In a robot's gripper, each finger hangs on a pair of links that swing about 40° on a fixed 4 mm steel pin, and something must keep the two links apart on that pin. Their inner faces stand 17.9 mm apart; the other finger's pin is parallel at 16 mm distance, and the end of a 6 mm screw comes within 8 mm of the pins' height, midway between them. Only light side pushes act on it, but it gets wet and gritty and nobody will grease it, and with two in each gripper the workshop needs 40 a year.

The links' flanks rub on this piece at every grip, without grease, so I make it of acetal. It slides dry on the anodised links, doesn't corrode and takes up little water.

A plain sleeve is enough. Its 4.2 mm bore slips over the pin. At 17.8 mm long it leaves 0.1 mm of play between the links, so they swing freely but can't lean. The outside is 8 mm, which gives a wall of 1.9 mm and end faces broad enough for the links to bear on. It also leaves 8 mm between the two sleeves and keeps them 4 mm above the screw's end.

It is turned from rod and cut off to length.

CAD program (CadQuery, mm):

```python
"""Link spacer."""

import cadquery as cq

FINGER_T = 17.8
GRIP_PIN = 4


def make_ring(bore, d, height):
    return cq.Workplane("XY").circle(d / 2).circle(bore / 2).extrude(height)


result = make_ring(GRIP_PIN + 0.2, 8, FINGER_T)
```
